Please design one block that carries ball bushings on both horizontal axes of a small engraving mill. Measure from the shaft's axis and the block's mid-length.

On one axis it holds two bushings 16 x 28 x 37 mm, which the owner must be able to change without a press. On the other it holds two of 20 x 28 x 30 mm, pressed in and as far apart as possible.

The block is screwed to a plate whose face is 18 mm from the axis. Its M4 screws arrive at ±14 across and ±26 along and reach 7 mm into the block. Two 4 mm dowels stand out 4.5 mm at +14 across and ±35 along.

There is 19 mm of room to each side of the axis. On the tighter axis the end buffers stand 282.4 mm apart along the shaft and the block travels 200 mm, which leaves 82.4 mm for its length. Work, table and cutter together load a block with up to 120 N across the shaft. Fine chips get about. We need 1,200 a year.

Both bushings have a 28 mm outside, so one straight bore serves both axes. It is made in one pass from one end, which keeps the two bushings of a pair in line.

The block is 82 mm long, nearly all the room there is. The 16 mm bushings lie end to end, 74 mm in all, between circlips in 1.3 mm grooves, and come out once a clip is off. The 30 mm ones are pressed in flush with the ends, 22 mm apart, which gives them the widest stance against tilting.

A 36 mm square section puts the mounting face at 18 mm and leaves 4 mm of wall round the bore, 3.3 mm at the grooves. That is ample for 120 N in 6061-T6. The M4 threads are 8.1 mm deep and stop short of the bore. The dowel holes are reamed for a slip fit. Milled from bar and black anodised.

The part in CadQuery (millimetres):

```python
"""Bushing block. Takes two LM16UU between circlips, or two KH2030 pressed in flush with its ends; x = BLOCK / 2 is the face that is screwed down."""

import cadquery as cq

PITCH = {2: 0.4, 3: 0.5, 4: 0.7, 5: 0.8, 6: 1.0}
DOWEL_D = 4
DOWEL_OUT = 4.5
LEAD_IN = 0.5
BOTH = (-1, 1)
BUSHING_D = 28
BUSHING_L = 37
BLOCK, BLOCK_L, BLOCK_HOLES, BLOCK_DOWELS = 36, 82, (14, 26), (14, 35)
CLIP_GROOVE_D, CLIP_GROOVE_W = 29.4, 1.3  # DIN 472 - 28


def on_rear(body, points):
    """Points (y, z) on the face that is screwed down."""
    return body.faces(">X").workplane(origin=(0, 0, 0)).pushPoints(points)


def tap(body, points, size, depth):
    """A blind thread, with its core hole two pitches deeper."""
    pitch = PITCH[size]
    return on_rear(body, points).cboreHole(size - pitch, size, depth, depth + 2 * pitch)


def dowel_hole(body, points):
    """Blind and reamed to a slip fit, with its pilot hole deeper."""
    d = DOWEL_D + 0.02
    body = on_rear(body, points).cskHole(d, d + 2 * LEAD_IN, 90, DOWEL_OUT + 0.5)
    return on_rear(body, points).hole(DOWEL_D - 0.2, DOWEL_OUT + 1.5)


block = (
    cq.Workplane("XY")
    .box(BLOCK, BLOCK, BLOCK_L)
    .faces(">Z")
    .workplane()
    .hole(BUSHING_D)
    .faces("<Z or >Z")
    .edges("%CIRCLE")
    .chamfer(LEAD_IN)
)
for s in BOTH:
    groove = (
        cq.Workplane("XY", origin=(0, 0, s * BUSHING_L))
        .circle(CLIP_GROOVE_D / 2)
        .extrude(s * CLIP_GROOVE_W)
    )
    block = block.cut(groove)

block = tap(block, [(a * BLOCK_HOLES[0], b * BLOCK_HOLES[1]) for a in BOTH for b in BOTH], 4, 8.1)
block = dowel_hole(block, [(BLOCK_DOWELS[0], s * BLOCK_DOWELS[1]) for s in BOTH])

result = block
```
